A welding robot's motor cables rise through a tube in its swivel axis. Just above the tube they must be held to the turning part, so that all the twist stays in the tube. This bracket carries the clamp.

Datum: tube axis, top of the tube's flange; x forward, y left, z up.
- Fixing: two of the flange's M6 screws, at (±43.8, −43.8).
- Clamp: a bought one for a 32 mm bundle, on one M6 screw at x = 52, z = 142, on a face at y = −23 that looks left. It holds the bundle's axis at (26, −4).
- A second bundle, 36 mm thick, leaves the tube at about (−20, 0) and must not be touched.
- Load: 200 N in any direction at the clamp.
- Indoors, with spatter and dust.
- 400 a year.

The clamp must stand 142 mm above the flange with its face 23 mm from the tube's axis, so the piece is an angle: a short foot under two flange screws and one tall upright. I laser-cut it from S235 sheet, bend it once and paint it.

The sheet is 6 mm thick, so the clamp's M6 screw gets a full diameter of thread in the plate and needs no nut on the far side. At 116 mm wide, the angle takes in both foot screws and the clamp screw. The 200 N pull makes 28 N m at the foot, which is under 50 MPa even across the two screw holes.

The bend has a 5 mm inner radius and leaves almost 5 mm beside the screw heads. The upright's face stays 5 mm clear of the 36 mm bundle. The foot does cover the edge of the tube's mouth, but only where no cable runs.

The part in CadQuery (millimetres):

```python
"""Turret bracket. The origin is on the tube's axis, 393 below the top of its flange; x is forward, y left, z up."""

import cadquery as cq

DECK_Z = 385
BRACKET = 6  # sheet that is tapped M6
CLEAR = {3: 3.4, 4: 4.5, 5: 5.5, 6: 6.6, 8: 9, 10: 11, 12: 13.5, 16: 17.5, 20: 22}

TURRET_BRACKET_Y, TURRET_CLAMP = -23, (52, 535)
BEND = 5  # inner radius
START, END = -54, 62

bottom, top = DECK_Z + 8, TURRET_CLAMP[1] + 12
front, back = TURRET_BRACKET_Y, TURRET_BRACKET_Y - BRACKET
bend_y, bend_z = back - BEND, bottom + BRACKET + BEND

# the folded sheet
piece = (
    cq.Workplane("YZ", origin=(START, 0, 0))
    .moveTo(-54, bottom)
    .lineTo(bend_y, bottom)
    .tangentArcPoint((front, bend_z), relative=False)
    .lineTo(front, top)
    .lineTo(back, top)
    .lineTo(back, bend_z)
    .tangentArcPoint((bend_y, bottom + BRACKET), relative=False)
    .lineTo(-54, bottom + BRACKET)
    .close()
    .extrude(END - START)
)

TUBE_SCREWS = (
    cq.Workplane("XY", origin=(0, 0, bottom))
    .polarArray(124 / 2, 225, 90, 2)
    .circle(CLEAR[6] / 2)
    .extrude(BRACKET)
)

clamp_screw = (
    cq.Workplane("XZ", origin=(0, TURRET_BRACKET_Y, 0))
    .center(*TURRET_CLAMP)
    .circle(6 / 2)
    .extrude(BRACKET)
)

result = piece.cut(TUBE_SCREWS).cut(clamp_screw)
```
